This plate joins a robot arm's turret to the reducer that turns it about the vertical axis. Take the reducer's output face and its axis as datum. The output is 50 mm across, with a 26 mm pilot standing 3 mm up, six M3 threads on a 20 mm radius and a slot for a 4 mm dowel at the same radius, to the rear. Around it the fixed housing, 60 mm across, ends 7 mm below the face, and the base's lid 8 mm below.

Two upright side plates stand with their inner faces 60 mm apart. Each has M4 holes 60 and 26 mm behind the axis and 42 mm in front, and places for 4 mm dowels 40 mm behind and 22 mm in front, all level with the output face. A cable liner, 17.9 mm in diameter, passes down the axis and snaps under an edge no thicker than 2.7 mm. A 3 mm setting pin passes 36 mm in front of the axis. The drive peaks at 23 N m. Twenty a year.

The side plates' screws lie level with the output face, so the floor has to extend both above and below that face. It is a 12 mm plate of 6061, 134 × 60 mm, milled because its underside has stepped seats, and anodised.

A recess 52 mm across and 6 mm deep lets the plate sink round the 50 mm output. The underside then clears the housing by 1 mm and the lid by 2 mm. In the recess a 26 mm bore, 3.5 mm deep, centres the plate on the pilot. Above it remains a 2.5 mm lip with an 18 mm hole, and the liner snaps under this lip.

Six M3 screws clamp through the 6 mm web. If they slipped, the dowel alone would take 23 / 0.020 = 1,150 N, which presses on its hole with 1,150 / (4 × 6) = 48 MPa. The long edges are milled faces with threads and pressed dowels, so the side plates come out parallel and in place.

CAD program (build123d, mm):

```python
"""Turret floor. Heights count from the foot of the arm's base, so the reducer's output face lies at z = 127; its axis is Z, and +X points to the front."""

import math
from typing import NamedTuple
from build123d import *

X, Y, Z = Vector(1, 0, 0), Vector(0, 1, 0), Vector(0, 0, 1)
CUT = Mode.SUBTRACT
LEAD_IN = 0.4
SLIP = 0.02
DRIVEN = 0.02
PITCH = {3: 0.5, 4: 0.7, 5: 0.8, 6: 1, 8: 1.25, 10: 1.5, 16: 1}
TAP_DRILL = {3: 2.5, 4: 3.3, 5: 4.2, 6: 5, 8: 6.8, 10: 8.5, 16: 15}
CLEARANCE = {2.9: 3.4, 3: 3.4, 4: 4.5, 5: 5.5, 6: 6.6, 8: 9}
COUNTERBORE = {2.9: 6.5, 3: 6.5, 4: 8, 5: 10, 6: 11}
CAP = "ISO4762"
SUNK = "ISO10642"
DOWEL = "ISO2338"


class Screws(NamedTuple):
    """A set of like screws: their heads bear at the spots, and they pass grip of metal along way before their thread holds."""
    m: float
    length: float
    way: Vector
    spots: list
    grip: float
    head: str = CAP
    sink: float = 0

    def moved(self, place):
        return self._replace(way=turned(place, self.way), spots=[point(place, p) for p in self.spots])

    def seen_from(self, place):
        return self.moved(place.inverse())

    def along(self, distance):
        return [Vector(p) + self.way * distance for p in self.spots]

    @property
    def tight(self):
        """The hole that holds a dowel."""
        return round(self.m - DRIVEN, 3)

    @property
    def easy(self):
        """The hole that a dowel slides into."""
        return round(self.m + SLIP, 3)

    def reversed(self, more, length):
        """Screws in the same holes, from the far side of so much more metal."""
        return self._replace(length=length, way=-self.way, spots=self.along(self.grip + more), grip=self.grip + more)


class Reducer(NamedTuple):
    """A hollow strain wave unit: the diameters of its body, flange, output, pilot, bore and input shaft, its body's height over its seat, its two bolt circles' radii and its pulley's teeth."""
    d: float
    flange: float
    output: float
    pilot: float
    bore: float
    shaft: float
    high: float
    flange_r: float
    output_r: float
    teeth: int

    @property
    def screws(self):
        return Screws(3, 12, Z, circle(self.flange_r, 8, -5, 22.5), 5)

    @property
    def output_screws(self):
        return Screws(3, 12, -Z, circle(self.output_r, 6, REDUCER_OUT + 6, 30), 6)

    @property
    def dowel(self):
        return dowels(4, 12, -Z, [(self.output_r, 0, REDUCER_OUT)], 6)


def dowels(d, length, way, spots, held):
    """A set of dowels at spots on a parting face: pressed so deep into one piece, they stand out along way into the other."""
    return Screws(d, length, way, [Vector(p) - way * held for p in spots], held, DOWEL)


def point(place, p):
    return (place * Pos(Vector(p))).position


def turned(place, way):
    return point(place, way) - place.position


def grid(xs, ys, zs):
    return [(x, y, z) for x in xs for y in ys for z in zs]


def pair(half, middle=0):
    return [middle - half, middle + half]


def polar(r, degrees):
    return r * math.cos(math.radians(degrees)), r * math.sin(math.radians(degrees))


def circle(r, count, z, start=0):
    return [(*polar(r, start + 360 * k / count), z) for k in range(count)]


TO_FRONT, TO_REAR = Rot(90, 0, 0), Rot(-90, 0, 0)  # a part's +Z toward -Y, or toward +Y
BASE_SEAT = 111
SHOULDER_X = 43.5
SHOULDER_Z = 233
LEAN = 17
CHEEK_IN, CHEEK_OUT, TURRET_FOOT, TURRET_FLOOR, TURRET_X = 30, 38, 121, 133, (-76, 58)
EAR_OUT = 14
REDUCER_OUT = 16
PILOT_H = 3
SIZE_17 = Reducer(d=60, flange=78, output=50, pilot=26, bore=19, shaft=25, high=9, flange_r=34.5, output_r=20, teeth=36)  # J1, whose bore takes all the arm's leads
MASTER_D, MASTER_R = 3 + SLIP, 36  # a pin through the mastering holes sets each axis to zero
SHOULDER = Pos(SHOULDER_X, 0, SHOULDER_Z)
UPPER_ARM = SHOULDER * Rot(0, -LEAN, 0)
REDUCER = {"J1": Pos(0, 0, BASE_SEAT) * Rot(0, 0, 180),
           "J2": SHOULDER * Pos(0, CHEEK_OUT, 0) * TO_FRONT * Rot(0, 0, 197),
           "J3": SHOULDER * Pos(0, -CHEEK_OUT, 0) * TO_REAR * Rot(0, 0, 135)}
LINER_R = 8.95
CHEEK_SCREWS = Screws(4, 20, -Y, grid((-60, -26, 42), [CHEEK_OUT], [(TURRET_FOOT + TURRET_FLOOR) / 2]), CHEEK_OUT - CHEEK_IN, SUNK)
CHEEK_DOWELS = dowels(4, 14, Y, grid((-40, 22), [CHEEK_IN], [(TURRET_FOOT + TURRET_FLOOR) / 2]), 8)


def sketch_plane(axis, at):
    """Sketches across X have (y, z), across Y (x, z), across Z (x, y)."""
    return Plane.YZ.offset(at) if axis is X else Plane.XZ.offset(-at) if axis is Y else Plane.XY.offset(at)


def outline(corners, eyes=(), blend=4):
    """A flat outline through corners (u, v) or (u, v, radius), joined to round eyes (u, v, radius) by blends."""
    with BuildSketch() as flat:
        area = sum(a[0] * b[1] - b[0] * a[1] for a, b in zip(corners, corners[1:] + corners[:1]))
        Polygon(*[c[:2] for c in (corners if area > 0 else corners[::-1])], align=None)
        for u, v, *r in corners:
            if r and r[0]:
                fillet(flat.vertices().sort_by_distance((u, v, 0))[0], r[0])
        for u, v, r in eyes:
            with Locations((u, v)):
                Circle(r)
        if eyes:
            face = flat.face()
            fillet([v for v in flat.vertices() if sum(face.is_inside(Vector(v) + Vector(*polar(0.1, a + 1))) for a in range(0, 360, 10)) > 19], blend)
    return flat.sketch


def box(u0, u1, v0, v1, r=0):
    return [(u0, v0, r), (u1, v0, r), (u1, v1, r), (u0, v1, r)]


def prism(corners, axis, low, high, eyes=(), blend=4, mode=Mode.ADD):
    extrude(sketch_plane(axis, low) * outline(corners, eyes, blend), amount=high - low, dir=axis, mode=mode)


def block(xs, ys, zs, r=0, mode=Mode.ADD):
    prism(box(*sorted(xs), *sorted(ys), r), Z, *sorted(zs), mode=mode)


def facing(spots, way):
    return [Location(Plane(origin=p, z_dir=-way)) for p in spots]


def rod(spots, way, d, length, mode=Mode.ADD):
    with Locations(*facing(spots, way)):
        Cylinder(d / 2, length, align=(Align.CENTER, Align.CENTER, Align.MAX), mode=mode)


def drill(spots, way, d, depth):
    rod(spots, way, d, depth, CUT)


def tap(spots, way, m, depth, through=False):
    drill(spots, way, m, depth)
    if not through:
        drill(spots, way, TAP_DRILL[m], depth + 3 * PITCH[m])


def clearance(*sets, depth=None, wide=False):
    """The holes that screws pass through, with their counterbores or countersinks; wide: those of the next size."""
    for s in sets:
        drill(s.spots, s.way, CLEARANCE[s.m + wide], depth or s.grip)
        if s.sink:
            drill(s.spots, -s.way, COUNTERBORE[s.m + wide], s.sink)
        if s.head == SUNK:
            with Locations(*facing(s.spots, s.way)):
                Cone(s.m / 2, 1.12 * s.m, 0.62 * s.m, align=(Align.CENTER, Align.CENTER, Align.MAX), mode=CUT)


def thread(*sets, through=0):
    """The tapped holes that screws go into: blind, or through so much metal."""
    for s in sets:
        tap(s.along(s.grip), s.way, s.m, through or math.ceil(s.length - s.grip + 1.5 * PITCH[s.m]), bool(through))


def pressed(*sets, through=0):
    """The reamed holes that hold dowels: blind, or through so much metal."""
    for s in sets:
        drill(s.along(s.grip), -s.way, s.tight, through or s.grip + 1)


def both_sides(screws):
    """The set, and its mirror image across the plane square to it."""
    flip = lambda p: Vector(p) - screws.way * (2 * Vector(p).dot(screws.way))
    return [screws, screws._replace(way=-screws.way, spots=[flip(p) for p in screws.spots])]


def seat(spots, way, d, depth, lead_in=LEAD_IN):
    """A bore that something fits into, with its lead-in."""
    drill(spots, way, d, depth)
    with Locations(*facing(spots, way)):
        Cone(d / 2, d / 2 + lead_in, lead_in, align=(Align.CENTER, Align.CENTER, Align.MAX), mode=CUT)


def output_seat(place, size, screws, thick):
    """What a link has for a reducer's output: a bore for its pilot, a dowel and the screws."""
    seat([point(place, (0, 0, REDUCER_OUT))], turned(place, Z), size.pilot, thick)
    pressed(size.dowel.moved(place), through=screws.grip + screws.sink)
    clearance(screws.moved(place))


def mastering_hole(axis, frame=Pos()):
    """Through the link and through what carries its reducer, on the link's middle line."""
    link = {"J1": Pos(0, 0, BASE_SEAT), "J2": UPPER_ARM * Pos(0, CHEEK_OUT, 0) * TO_FRONT * Rot(0, 0, 90), "J3": SHOULDER * Pos(0, -CHEEK_OUT, 0) * TO_REAR * Rot(0, 0, 180)}[axis]
    place = frame.inverse() * link
    drill([point(place, (MASTER_R, 0, 0))], turned(place, Z), MASTER_D, CHEEK_OUT + EAR_OUT)


with BuildPart() as floor:
    block(TURRET_X, pair(CHEEK_IN), (TURRET_FOOT, TURRET_FLOOR))
    drill([(0, 0, TURRET_FOOT)], Z, SIZE_17.output + 2, BASE_SEAT + REDUCER_OUT - TURRET_FOOT)
    output_seat(REDUCER["J1"], SIZE_17, SIZE_17.output_screws, PILOT_H + 0.5)
    drill([(0, 0, TURRET_FLOOR)], -Z, 2 * LINER_R + 0.1, TURRET_FLOOR - TURRET_FOOT)
    thread(*both_sides(CHEEK_SCREWS))
    pressed(*both_sides(CHEEK_DOWELS))
    mastering_hole("J1")

result = floor.part
```
